A robot sweeper, 225 mm across and about 59 mm high, needs its visible top and side wall in one piece, 100,000 a year, for use indoors and shipping by parcel. Measured from the body's centre at floor level, it is screwed from below at radius 100 (30, 105, 146, 214, 255, 330°) on towers whose cups, 5.7 mm wide and 2 mm deep, seat it at z 40, and takes a 16.5 mm button at y 51, a 3.2 × 3.4 mm lamp lens at y 65.7, a charging socket at y 109, z 39.6, a rear grille (toward −x) 77 mm wide up to z 38, and three curved trim panels 21 mm wide on radius 78, with 79° between the centres of their round ends, centred at 90, 210 and 330°. The button has a 19.5 mm flange, which the shell stops at z 53.4, and a neck 2.6 mm wide that reaches to the lens; each panel has three 3 mm pegs, at its middle and 32° to either side. A hand may press on the centre with 100 N, and a firm deck at z 22.5 lies below it for |y| up to 25 and x up to 14.

The dome alone is too wide and flat to take 100 N at its centre, so it borrows the deck below. A ring of 22 mm radius hangs from the top and ends 0.3 mm above the deck, 0.8 mm thick at its foot. Some 79 mm² of it lands on the deck, so it sees 100/79 = 1.3 MPa.

ABS, injection moulded in a polished cavity, gives the finish. The top is 1.7 mm thick and the side 2.2, with 1° of draft outside. Only the 6 mm socket hole needs a slide.

Thirty-six flutes, 0.9 mm deep, break up the wall and leave 1.3 mm behind them; the four over the grille are short. The trim panels lie in beds 0.6 mm deep, with the top thickened behind them. Six bosses, tied to the side wall by ribs, take 2.6 mm thread-forming screws.

CAD program (build123d, mm):

```python
"""Shell."""

import functools
import math
from build123d import *

DRAFT = 0.6
SKIN_DRAFT = 1.0
PLAY, SEAM = 0.2, 0.25
LARGE_PILOT = 2.05
BOSS_D = 5.0
BODY_R, SKIRT_Z, DOME_Z, DOME_R, SHOULDER_R = 112.5, 4.0, 58.0, 1300.0, 8.0
SIDE_T, TOP_T = 2.2, 1.7
CROWN_R, CROWN_H = 22.0, 1.0
FLUTES, FLUTE_W, FLUTE_DEPTH, FLUTE_Z, SHORT_FLUTE_Z = 36, 11.4, 0.9, 10.0, 39.5
ARC_ANGLES = (90, 210, 330)
ARC_R = 78.0
ARC_W = 21.0
ARC_SPAN = 79.0
ARC_SINK = 0.6
PEG_ANGLES, PEG_D, PEG_Z = (-32, 0, 32), 3.0, 52.6
BUTTON_Y = 51.0
BUTTON_D = 16.5
SEAT_Z = 53.4
FLANGE_D = 19.5
LAMP_W = 3.2
LAMP_L = 3.4
LAMP_Y = ARC_R - ARC_W / 2 - LAMP_L / 2 - 0.1
NECK_W = 2.6
GRILLE_W = 77.0
GRILLE_Z = 38.0
GRILLE_CORNER = 3.0
TOWER_R, TOWER_ANGLES, TOWER_Z = 100.0, (30, 105, 146, 214, 255, 330), 40.0
JACK_HOLE_D, PROP_TIP, PROP_GAP = 6.0, 0.8, 0.3
DECK_Z = 22.5
BOARD_T = 1.6
BOARD_Z = 34.0
BOARD_TOP = BOARD_Z + BOARD_T
JACK_Y = 109.2
JACK_AXIS = 4.0
ADD, CUT, CLIP = Mode.ADD, Mode.SUBTRACT, Mode.INTERSECT
ON_BASE = (Align.CENTER, Align.CENTER, Align.MIN)


def lean(height, draft=DRAFT):
    return abs(height) * math.tan(math.radians(draft))


def polar(r, angle):
    return r * math.cos(math.radians(angle)), r * math.sin(math.radians(angle))


TOWERS = [polar(TOWER_R, a) for a in TOWER_ANGLES]


def posts(places, root, tip, d, draft=DRAFT, mode=ADD):
    """Round bosses or holes along z, d across at the tip and growing toward the root."""
    with Locations(*[Plane((x, y, root), x_dir=(1, 0, 0), z_dir=(0, 0, tip - root)) for x, y in places]):
        if draft:
            Cone(d / 2 + lean(tip - root, draft), d / 2, abs(tip - root), align=ON_BASE, mode=mode)
        else:
            Cylinder(d / 2, abs(tip - root), align=ON_BASE, mode=mode)


def post(root, tip, d, draft=DRAFT, mode=ADD):
    posts([(0, 0)], root, tip, d, draft, mode)


def drafted(outline, root, tip, draft=DRAFT, mode=ADD):
    """Extrudes an outline along z, narrowing from the root to the tip."""
    faces = [Pos(0, 0, root) * (f if (f.normal_at().Z > 0) == (tip > root) else -f) for f in outline.faces()]
    extrude(faces, amount=abs(tip - root), taper=draft, mode=mode)


def oblongs(places, dx, dy, corner=0.0):
    with BuildSketch(mode=Mode.PRIVATE) as outline:
        with Locations(*places):
            RectangleRounded(dx, dy, corner) if corner else Rectangle(dx, dy)
    return outline.sketch


def block(x0, x1, y0, y1, root, tip, draft=DRAFT, mode=ADD):
    drafted(oblongs([((x0 + x1) / 2, (y0 + y1) / 2)], abs(x1 - x0), abs(y1 - y0)), root, tip, draft, mode)


def section(points, plane=Plane.XZ):
    with BuildSketch(plane, mode=Mode.PRIVATE) as outline:
        Polygon(*points, align=None)
    return outline.sketch


def turned(points, mode=ADD):
    """Revolves a profile of (radius, z) points about z."""
    revolve(section(points), Axis.Z, mode=mode)


def pilots(places, mouth, depth, d, draft=DRAFT):
    """Holes for thread-forming screws or pins, d across half way in, each with a lead-in; depth is negative downward."""
    posts(places, mouth, mouth + depth, d - lean(depth, draft), draft, CUT)
    posts(places, mouth, mouth + math.copysign(0.3, depth), d, 45, CUT)


@functools.cache
def puck(side=0.0, top=0.0):
    """The body's outer form, or the room that lies so far inside its wall and its top."""
    r, ball = BODY_R - side, DOME_R - top
    with BuildPart(mode=Mode.PRIVATE) as form:
        with BuildSketch(Plane.XZ) as profile:
            Polygon((0, SKIRT_Z), (r, SKIRT_Z), (r - lean(60, SKIN_DRAFT), SKIRT_Z + 60), (0, SKIRT_Z + 60), align=None)
            with Locations((0, DOME_Z - DOME_R)):
                Circle(ball, mode=CLIP)
            fillet(profile.vertices().filter_by(lambda v: v.X > 1 and v.Y > 2 * SKIRT_Z), SHOULDER_R - side)
        revolve(axis=Axis.Z)
    return form.part


@functools.cache
def drum(inset):
    """The cone of the side wall, so far inside its face."""
    with BuildPart(mode=Mode.PRIVATE) as cone:
        post(0, 60, 2 * (BODY_R - inset - lean(60 - SKIRT_Z, SKIN_DRAFT)), SKIN_DRAFT)
    return cone.part


def arc_outline(grow=0.0, angles=(0,)):
    with BuildSketch(mode=Mode.PRIVATE) as outline:
        for a in angles:
            SlotArc(Edge.make_circle(ARC_R, start_angle=a - ARC_SPAN / 2, end_angle=a + ARC_SPAN / 2), ARC_W + 2 * grow)
    return outline.sketch


def arc_layer(grow, upper, lower, angles=(0,)):
    """The arcs' outline between two depths under the dome."""
    with BuildPart(mode=Mode.PRIVATE) as layer:
        drafted(arc_outline(grow, angles), DOME_Z - 10, DOME_Z + 2, 0)
        add(puck(0, upper), mode=CLIP)
        add(puck(0, lower), mode=CUT)
    return layer.part


def grille_outline(grow=0.0, foot=0.0):
    """The grille's outline, extruded through the rear wall."""
    half, top = GRILLE_W / 2 + grow, GRILLE_Z + grow
    with BuildPart(mode=Mode.PRIVATE) as prism:
        with BuildSketch(Plane.YZ.offset(-90)) as outline:
            Polygon((-half - lean(top - foot), foot), (half + lean(top - foot), foot), (half, top), (-half, top), align=None)
            fillet(outline.vertices().group_by(Axis.Y)[-1], GRILLE_CORNER + grow)
        extrude(amount=-60)
    return prism.part


def flute(foot):
    half, top = FLUTE_W / 2, DOME_Z - 4
    with BuildPart(mode=Mode.PRIVATE) as cutter:
        with BuildSketch(Plane.YZ.offset(BODY_R - 5)):
            Polygon((-half - lean(foot - FLUTE_Z), foot), (half + lean(foot - FLUTE_Z), foot), (half + lean(top - FLUTE_Z), top), (-half - lean(top - FLUTE_Z), top), align=None)
        extrude(amount=7)
        add(drum(FLUTE_DEPTH), mode=CUT)
    return cutter.part


def jack_hole(reach=6.0):
    with BuildPart(mode=Mode.PRIVATE) as hole:
        with BuildSketch(Plane.XZ.offset(-JACK_Y + 1)):
            with Locations((0, BOARD_TOP + JACK_AXIS)):
                Circle(JACK_HOLE_D / 2)
        extrude(amount=-reach)
    return hole.part


pitch = 360 / FLUTES
crown_z = DOME_Z - CROWN_R**2 / (2 * DOME_R)
crown_ball = (CROWN_R**2 + CROWN_H**2) / (2 * CROWN_H)
with BuildPart(mode=Mode.PRIVATE) as inside:
    add(arc_layer(1.5, TOP_T / 2, TOP_T + ARC_SINK, ARC_ANGLES))
    posts([(0, BUTTON_Y)], SEAT_Z, DOME_Z, FLANGE_D + 0.6, 0)
    block(-4, 4, BUTTON_Y, LAMP_Y + 3, SEAT_Z, DOME_Z, 0)
    posts(TOWERS, DOME_Z, TOWER_Z, BOSS_D + 0.4)
    for a in TOWER_ANGLES:
        drafted(Rot(0, 0, a) * oblongs([(TOWER_R + 6.3, 0)], 9, 1.2), DOME_Z - 4, TOWER_Z + 3.5)
    # Ring under the crown's edge, which props the dome on the deck
    foot, flare = DECK_Z + PROP_GAP, lean(DOME_Z - DECK_Z - PROP_GAP)
    turned([(CROWN_R - PROP_TIP / 2, foot), (CROWN_R + PROP_TIP / 2, foot), (CROWN_R + PROP_TIP / 2 + flare, DOME_Z), (CROWN_R - PROP_TIP / 2 - flare, DOME_Z)])
    add(puck(SIDE_T / 2, TOP_T / 4), mode=CLIP)
with BuildPart() as shell:
    add(puck())
    # Low crown in the middle
    with BuildSketch(Plane.XZ):
        with Locations((0, crown_z + CROWN_H - crown_ball)):
            Circle(crown_ball)
        with Locations((0, DOME_Z - 1)):
            Rectangle(CROWN_R + 3, 5, align=(Align.MIN, Align.MIN), mode=CLIP)
    revolve(axis=Axis.Z)
    add(puck(SIDE_T, TOP_T), mode=CUT)
    # Flutes, the four over the grille short
    with PolarLocations(0, FLUTES - 4, 180 + 2.5 * pitch, 360 - 4 * pitch):
        add(flute(FLUTE_Z), mode=CUT)
    with PolarLocations(0, 4, 180 - 1.5 * pitch, 4 * pitch):
        add(flute(SHORT_FLUTE_Z), mode=CUT)
    add(inside.part)
    # Beds of the arcs, and openings
    add(arc_layer(SEAM, -1, ARC_SINK, ARC_ANGLES), mode=CUT)
    posts([polar(ARC_R, a + b) for a in ARC_ANGLES for b in PEG_ANGLES], PEG_Z - 1, DOME_Z, PEG_D + 2 * PLAY, 0, CUT)
    posts([(0, BUTTON_Y)], DOME_Z + 1, SEAT_Z - 1, BUTTON_D + 2 * SEAM, DRAFT, CUT)
    drafted(oblongs([(0, LAMP_Y + 0.1)], LAMP_W + 0.3, LAMP_L + 0.5), DOME_Z, SEAT_Z - 1, DRAFT, CUT)
    block(-NECK_W / 2 - SEAM, NECK_W / 2 + SEAM, BUTTON_Y, LAMP_Y, DOME_Z, SEAT_Z - 1, DRAFT, CUT)
    add(grille_outline(SEAM), mode=CUT)
    add(jack_hole(), mode=CUT)
    pilots(TOWERS, TOWER_Z, 12, LARGE_PILOT)

result = shell.part
```
